The piston of a sausage stuffer is sealed by one ring, which presses the meat ahead and wipes the wall. Heights are from the piston's meat face.

- Container bore: 150 mm, polished stainless, with a flared mouth.
- Piston: 146 mm across at the meat face and 147 mm behind the ring.
- Groove: 133 mm across at its floor, from 6 to 17 mm.
- Pressure on the meat side: 0.2 MPa in normal work, 0.41 MPa at worst. The other side is open to air.
- The piston is centred only by this ring and by its rod.
- It is pulled off for washing and put back by hand, over the 146 mm edge.
- It touches meat, fat and salt.
- 2,000 a year.

Silicone is fit for food and stretches easily, and here it has to: going over the 146 mm edge widens the 132 mm ring by 11%. In the groove it stays stretched by 1 mm and sits tight.

A solid ring would hold 0.41 MPa too, as pressure also presses it to the wall. But it is stiffer than a lip, so the squeeze that lets it follow an uneven bore would drag harder all the time. I use a U section that opens toward the meat. Its outer lip is 2 mm thick at the edge and 3.9 mm at the root, and 151.8 mm across when free. The stretch in the groove adds about 0.5 mm all round, so the bore bends the edge in by 0.9 + 0.5 = 1.4 mm. Meat pressure then pushes it outward, and the seal tightens only when it must.

Behind the lip is a solid heel, 4 mm high. Stretched into the groove it is oversize all round, by about 0.5 mm at its back and 0.9 mm at the lip's root, so it centres the piston and bridges the 1.5 mm gap to the wall.

The ring is compression moulded. The mould parts at a 1 mm land on the lip's edge, the widest place, so that both halves draw.

CAD program (FreeCAD, mm):

```python
"""Gasket. A lip ring, open toward the meat. z = 0 is its meat end, 6 mm from the piston's meat face; z points away from the meat."""

import FreeCAD as App
import Part
from FreeCAD import Vector

BORE = 150
GROOVE_W = 11
LIP_D, LIP_T, HEEL_T, GASKET_BORE = 151.8, 2, 4, 132  # free sizes: the groove stretches the ring by about 0.5 all round, then the bore bends the lip in by 1.4 and squeezes the heel by 0.5 at its back and 0.9 at the lip's root

root, heel, lip, top = GASKET_BORE / 2, BORE / 2, LIP_D / 2, GROOVE_W
profile = Part.makePolygon([Vector(x, 0, z) for x, z in [
    (root, 0), (root + HEEL_T - 1, 0), (root + HEEL_T, top - HEEL_T), (heel - LIP_T - 1.5, top - HEEL_T),
    (lip - LIP_T, 1), (lip, 1), (lip, 2), (heel, top), (root, top), (root, 0),
]])
gasket = Part.Face(profile).revolve(Vector(0, 0, 0), Vector(0, 0, 1), 360)

result = gasket
Part.show(result)
```
